Behind the pane of a tilting mirror there is a small gap. Something must fill it, so that the glass neither rattles nor shifts when the frame is turned.

- Pane: 172 x 253 mm, 3 mm thick, weight 3.2 N.
- In front, a wooden lip covers the outer 7.5 mm of the pane on all four sides. The middle has no support.
- Behind, a flat panel closes the frame 1.5 mm from the pane. Eight small wood screws hold it.
- The force on the pane must exceed its weight in every position of the frame, and must not bend it.
- The panel comes off for reglazing; the filler should not fall out then.
- Indoor use, 30 to 70% humidity.
- 200 a year, without a cutting die.

Only the edge of the pane has a lip to press against, so the pad is a border and not a full sheet. At 7 mm wide it stays within the 7.5 mm lip, and its force passes straight through the glass.

I choose soft foam, 2 mm thick. Closing the panel squeezes it by a quarter, to 1.5 mm. At an estimated 3 kPa, its 5750 mm² press with 17 N, five times the pane's weight and about 2 N per screw. A full sheet of the same foam would press with 130 N, most of it on unsupported glass.

The foam is self-adhesive and sticks to the pane, so it stays put when the panel is off. It is cut from sheet in one piece, with its outside matching the glass.

The model, in CadQuery:

```python
"""Backing pad."""

import cadquery as cq

FRAME, MEMBER = (211, 292), 18
GLASS_ROOM = 1.5
GLASS = tuple(s - 2 * (MEMBER + GLASS_ROOM) for s in FRAME)
PAD_W, PAD_T = 7, 2  # a border of soft foam opposite the lip; drawn free, squeezed by a quarter it presses 3 kPa, 17 N in all

pad = (
    cq.Workplane("XY")
    .rect(GLASS[0], GLASS[1])
    .rect(GLASS[0] - 2 * PAD_W, GLASS[1] - 2 * PAD_W)
    .extrude(PAD_T)
)

result = pad
```
